A touch glass must be bonded into the frame of a robot's screen and sealed against wiping water.

Datum: middle of the frame's lower edge; z up the screen.

- Frame: a rebate 2.6 mm deep, its floor from z = 2.7 to 654.3.
- Glass: 354.8 x 649.8 mm, centred at z = 328.5, 1.8 mm thick, 1.03 kg. Corner radii are 46.4 mm below and 54.4 mm above. Its front must lie flush.
- Picture opening in the floor: 304 x 528 mm, centred at z = 336.
- Camera hole: 14.4 mm, at z = 628.
- The glass's flat tail, 68 mm wide, leaves its back at z = 604 and goes through a 74 x 4 mm slot at z = 613.
- The screen leans back 10 degrees; users push with up to 50 N.
- 800 a year.

The gap is fixed: 2.6 mm of rebate less 1.8 mm of glass leaves 0.8 mm. Double-sided foam tape of that thickness bonds, seals and evens out small errors in the frame. Liquid adhesive would need fixtures and curing time.

It is one closed frame, cut on a steel-rule die, so no joint can leak. The outline is 354 x 649 mm, 0.4 mm inside the glass's edge, where it stays hidden.

The window is 310 x 534 mm, 3 mm clear of the picture opening all round. That leaves 22 mm of tape at the sides and about 60,000 mm² in all. The glass weighs 10 N, so the bond hardly feels it.

A notch 76 mm wide in the window's top, up to z = 616, gives the tail room to lie flat and reach its slot. Above it, a 15 mm hole clears the camera, and tape runs all round that too.

The part in CadQuery (millimetres):

```python
"""Glass tape. It bonds the glass to the bezel's ledge and seals it all round. The glass's tail lies in its notch.

It is drawn flat: y runs up the screen from the frame's lower edge (the brief's z, and the _Z sizes below), and z from the rebate's floor to the glass.
"""

import cadquery as cq

HEAD_W = 362
HEAD_H = 657
HEAD_CORNERS = (50, 58)
PICTURE_W, PICTURE_H, PICTURE_Z = 304, 528, 336  # frames the panel's active 296 x 527
TAPE_T = 0.8
TAPE_INSET = 4
TAPE_WINDOW = (PICTURE_W + 6, PICTURE_H + 6)
TAPE_CORNER = 3
TAPE_EYE = 15
TAIL_W = 68
TAIL_Z = 613
TAPE_NOTCH_W = TAIL_W + 8
TAPE_NOTCH_Z = TAIL_Z + 3
FACE_Z = 628


def head_plate(thickness, inset=0):
    plate = (
        cq.Workplane("XY")
        .center(0, HEAD_H / 2)
        .rect(HEAD_W - 2 * inset, HEAD_H - 2 * inset)
        .extrude(thickness)
    )
    for row, radius in zip(("<Y", ">Y"), HEAD_CORNERS):
        plate = plate.edges(f"|Z and {row}").fillet(radius - inset)
    return plate


def tape_opening():
    """The corners of the tape's window and of the notch in its top."""
    half, low, high = TAPE_WINDOW[0] / 2, PICTURE_Z - TAPE_WINDOW[1] / 2, PICTURE_Z + TAPE_WINDOW[1] / 2
    right = [(half, low), (half, high), (TAPE_NOTCH_W / 2, high), (TAPE_NOTCH_W / 2, TAPE_NOTCH_Z)]
    return right + [(-x, z) for x, z in right[::-1]]


opening = cq.Workplane("XY").polyline(tape_opening()).close().extrude(TAPE_T).edges("|Z").fillet(TAPE_CORNER)
eye = cq.Workplane("XY").center(0, FACE_Z).circle(TAPE_EYE / 2).extrude(TAPE_T)

result = head_plate(TAPE_T, TAPE_INSET).cut(opening).cut(eye)
```
